- Upper skin of a small drone's body; keeps its shape in the airstream and sheds rain. Datum: middle of the nose, y aft, z up.
- Meets the lower skin at z = 0 along the nose; farther back its side edges lie over the wing.
- Body length 405. The wing passes underneath, with its top at about z = 32.
- Wing-mounted fairings begin at x = ±122 and run back to y = 190; they slide away sideways.
- A lid fills y = 9 to 302, 142 wide in front and about 110 at the rear.
- A motor mount rises through the rear: 38 wide from y = 303, 60 wide from y = 334.
- A separate frame is bonded under the lid's opening and takes all the screws.
- Air suction up to 570 Pa; rain, snow, -20 to 40 C.
- 200 a year, with no hard moulds.

This skin carries only air pressure, so I want a light, weatherproof shell that comes off a simple plug. ASA sheet, vacuum-formed, does that, and the finished wall is 1 mm. Nothing turns under below the nose's seam, so the sheet lifts off the plug upwards, and the long corners are rounded so that it doesn't thin sharply there.

A router then trims it. I leave 0.5 mm to the lid, to the fairings and to each side of the motor mount's narrow part, and 1 mm beside its wide part. At the nose the bottom edge stops 0.25 mm above z = 0, which is half of a 0.5 mm seam.

The motor slot runs into the lid's opening, so only a narrow bar across the nose joins the two sides. By itself the shell is floppy there. The bonded frame makes it stiff and takes the screws, so the shell needs no holes.

The part in CadQuery (millimetres):

```python
"""Pod shell."""

import math
import cadquery as cq

ROOT_X = 100  # joint between centre section and wing
TIP_X = 759  # joint between wing and winglet
LE_ROOT, LE_SWEEP = 27, 30
HINGE_X, HINGE_Y, HINGE_Z, HINGE_SWEEP = 172, 447, 8, 19  # inner end of the elevon's hinge
TOP_SLOPE = 5  # of the flat rear of the reflexed section
FLAT = 40  # the section is flat from this far ahead of the hinge
DROOP = 6  # of the tip's leading edge: the washout
NOSE_POLE = (19, 11)  # upper skin, at root and tip: fullness of the nose
CREST_POLE = (54, 23)  # and of the crest
CREST_AT, SHOULDER_AT = 0.22, 0.62  # along the curved part of the chord
POD_HALF, POD_L, NOSE_X = 216, 405, 84
POD_EDGE = ((88, 216), (121, 189), (157, 170), (197, 157), (262, 143), (337, 130), (392, 120), (420, 110))
POD_FOOT = ((20, 126), (94, 126), (170, 121), (235, 111), (288, 96), (352, 72), (420, 46))
POD_RIDGE = ((0, 84), (82, 85), (164, 82), (248, 73), (311, 62), (362, 50), (420, 34))
LID_EDGE = ((0, 71), (81, 70), (163, 67), (242, 62), (310, 54))
HUMP = (0, 28, 34, 54, 3)  # poles of the spine's height above the wing
CROWN = 2.5
CUFF, CUFF_W = 14, 7  # the pod's leading edge stands ahead of the wing's
CUFF_X, CUFF_END = 122, 190  # outside this seam the cuff is part of the wing, and comes off with it
POD_WALL, POD_GAP, POD_SEAM = 1, 0.6, 0.5
LID_Y, LID_R, LID_GAP = (9, 302), 6, 0.5
PYLON_W = 38
CHEEK_X = 30
CHEEK_Y = 334


def cos(degrees):
    return math.cos(math.radians(degrees))


def tan(degrees):
    return math.tan(math.radians(degrees))


def bezier(poles, t):
    while len(poles) > 1:
        poles = [a * (1 - t) + b * t for a, b in zip(poles, poles[1:])]
    return poles[0]


def through(rows, s):
    """The value at s of a smooth curve through the rows, which never overshoots them."""
    at, values = [r[0] for r in rows], [r[1] for r in rows]
    rates = [(v - u) / (b - a) for a, b, u, v in zip(at, at[1:], values, values[1:])]
    slopes = [rates[0], *(2 * p * q / (p + q) if p * q > 0 else 0 for p, q in zip(rates, rates[1:])), rates[-1]]
    if s <= at[0] or s >= at[-1]:
        return values[0 if s <= at[0] else -1]
    k = max(i for i, a in enumerate(at) if a <= s)
    step = at[k + 1] - at[k]
    return bezier([values[k], values[k] + slopes[k] * step / 3, values[k + 1] - slopes[k + 1] * step / 3, values[k + 1]], (s - at[k]) / step)


def leading_edge(x):
    return LE_ROOT + (x - ROOT_X) * tan(LE_SWEEP)


def hinge_line(x):
    return HINGE_Y + (x - HINGE_X) * tan(HINGE_SWEEP)


def rear_point(x, p):
    """On the flat rear of the section, p behind the hinge."""
    return cq.Vector(x, hinge_line(x) + p / cos(HINGE_SWEEP), HINGE_Z - p * tan(TOP_SLOPE))


def wing_poles(x):
    """Of the section at x, from the nose to where the flat begins."""
    share = (x - ROOT_X) / (TIP_X - ROOT_X)
    nose = cq.Vector(x, leading_edge(x), -DROOP * (x - POD_HALF) / (TIP_X - POD_HALF))
    end = rear_point(x, -FLAT)
    chord = end.y - nose.y
    return [
        nose,
        nose + cq.Vector(0, 0, bezier(NOSE_POLE, share)),
        cq.Vector(x, nose.y + CREST_AT * chord, bezier(CREST_POLE, share)),
        rear_point(x, -FLAT - (1 - SHOULDER_AT) * chord * cos(HINGE_SWEEP)),
        end,
    ]


def wing_point(x, t):
    """t runs from 0 at the leading edge to 1 where the flat begins, and on along the flat."""
    poles = wing_poles(x)
    return bezier(poles, t) if t <= 1 else poles[4] + (poles[4] - poles[3]) * (4 * (t - 1))


POD_ROWS, POD_PAST = 24, 15
POD_BLENDS = ((0.05, 0.3), (0.4, 0.05), (0.1, 0.16), (0.26, 0.13))  # how far each corner's round runs outward and inward


def pod_point(x, u, cuff=CUFF):
    """On the wing's skin, at the share u of the pod's length; the cuff draws it forward at the leading edge."""
    poles = wing_poles(x)
    reach = 1 + (POD_L + POD_PAST - poles[4].y) / (4 * (poles[4].y - poles[3].y))
    fade = max(0, 1 - (u / 0.45) ** 2) ** 2
    return wing_point(x, u * reach) - cq.Vector(0, cuff * fade, poles[0].z * fade)


def on_line(line, u, inside=0, cuff=CUFF):
    x = line[0][1]
    for _ in range(14):
        x = through(line, pod_point(x, u, cuff).y) - inside
    return pod_point(x, u, cuff)


def pod_corners(u):
    """Half a cross-section, from the middle outward: crown, ridge, foot of the shoulder, cuff, rim, and the wing beyond."""
    nose = pod_point(NOSE_X, u)
    z = nose.z + bezier(HUMP, u)
    crown = CROWN * 4 * u * (1 - u)
    rim = on_line(POD_EDGE, u, 2, 0)
    return [
        cq.Vector(0, nose.y, z + crown),
        cq.Vector(through(POD_RIDGE, nose.y), nose.y, z),
        on_line(POD_FOOT, u),
        pod_point(rim.x - CUFF_W, u),
        rim,
        pod_point(POD_HALF + POD_PAST, u, 0),
    ]


def whole_corners(u):
    half = pod_corners(u)
    return [cq.Vector(-p.x, p.y, p.z) for p in half[:0:-1]] + half


def pod_row(u, lift):
    """A cross-section, lift outside the shell's inner face, with its corners rounded."""
    points, ahead = whole_corners(u), whole_corners(u + 1e-4)
    corners = []
    for k, p in enumerate(points):
        first = max(k - 1, 0)
        normals = [(b - a).cross(ahead[k] - p).normalized() for a, b in zip(points[first:k + 1], points[first + 1:k + 2])]
        q = p + (normals[0] + normals[-1]) * ((lift + POD_GAP) / (1 + normals[0].dot(normals[-1])))
        corners.append(cq.Vector(q.x if len(normals) > 1 else p.x, POD_L + POD_PAST if u == 1 else q.y, 0 if u == 0 else q.z))
    blends = [*POD_BLENDS, (0.6, 0.6), *(b[::-1] for b in POD_BLENDS[::-1])]
    edges, start = [], corners[0]
    for before, corner, after, (back, on) in zip(corners, corners[1:], corners[2:], blends):
        a, b = corner + (before - corner) * back, corner + (after - corner) * on
        edges += [cq.Edge.makeLine(start, a), cq.Edge.makeBezier([a, corner, b])]
        start = b
    return edges + [cq.Edge.makeLine(start, corners[-1])]


def pod_layer(low, high):
    """What lies between two distances outside the inner face of the shell."""
    wires = []
    for k in range(POD_ROWS + 1):
        outer, inner = (pod_row(k / POD_ROWS, lift) for lift in (high, low))
        wires.append(cq.Wire.assembleEdges([
            *outer,
            cq.Edge.makeLine(outer[-1].endPoint(), inner[-1].endPoint()),
            *inner[::-1],
            cq.Edge.makeLine(inner[0].startPoint(), outer[0].startPoint()),
        ]))
    return cq.Workplane(obj=cq.Solid.makeLoft(wires))


def plan_line(line, front, rear):
    return [(through(line, y), y) for y in (front + (rear - front) * k / 12 for k in range(13))]


# the plan of the shell, as a prism from the seam upward
base = cq.Workplane("XY", origin=(0, 0, POD_SEAM / 2))
height = 150 - POD_SEAM / 2

edge = plan_line(POD_EDGE, POD_EDGE[0][0], POD_L + 2)
other_edge = [(-x, y) for x, y in reversed(edge)]
pod_plan = (
    base.moveTo(-POD_HALF, -POD_PAST)
    .lineTo(POD_HALF, -POD_PAST)
    .lineTo(*edge[0])
    .spline(edge[1:], includeCurrent=True)
    .lineTo(0, POD_L - 1)
    .lineTo(*other_edge[0])
    .spline(other_edge[1:], includeCurrent=True)
    .close()
    .extrude(height)
)

front, rear = LID_Y[0] - LID_GAP, LID_Y[1] + LID_GAP
(x0, y0), (x1, y1), (x2, y2) = [(through(LID_EDGE, y) + LID_GAP, y) for y in (front, (front + rear) / 2, rear)]
lid_plan = (
    base.moveTo(-x0, y0)
    .lineTo(x0, y0)
    .threePointArc((x1, y1), (x2, y2))
    .lineTo(-x2, y2)
    .threePointArc((-x1, y1), (-x0, y0))
    .close()
    .extrude(height)
    .edges("|Z")
    .fillet(LID_R + LID_GAP)
)

pylon_gap = (
    base.center(0, POD_L)
    .rect(PYLON_W + 2 * LID_GAP, 2 * (POD_L - LID_Y[1] + LID_R))
    .extrude(height)
)
cheek_gap = (
    base.center(0, POD_L)
    .rect(2 * (CHEEK_X + 1), 2 * (POD_L - CHEEK_Y + 2))
    .extrude(height)
    .edges("|Z")
    .fillet(5)
)

cuff_plan = (
    base.pushPoints([(side * (CUFF_X - POD_SEAM + POD_HALF / 2), POD_SEAM) for side in (1, -1)])
    .rect(POD_HALF, 2 * CUFF_END)
    .extrude(height)
    .edges("|Z")
    .fillet(5 + POD_SEAM)
)

shell_plan = pod_plan.cut(cuff_plan).cut(lid_plan).cut(pylon_gap).cut(cheek_gap)

result = pod_layer(0, POD_WALL).intersect(shell_plan)
```
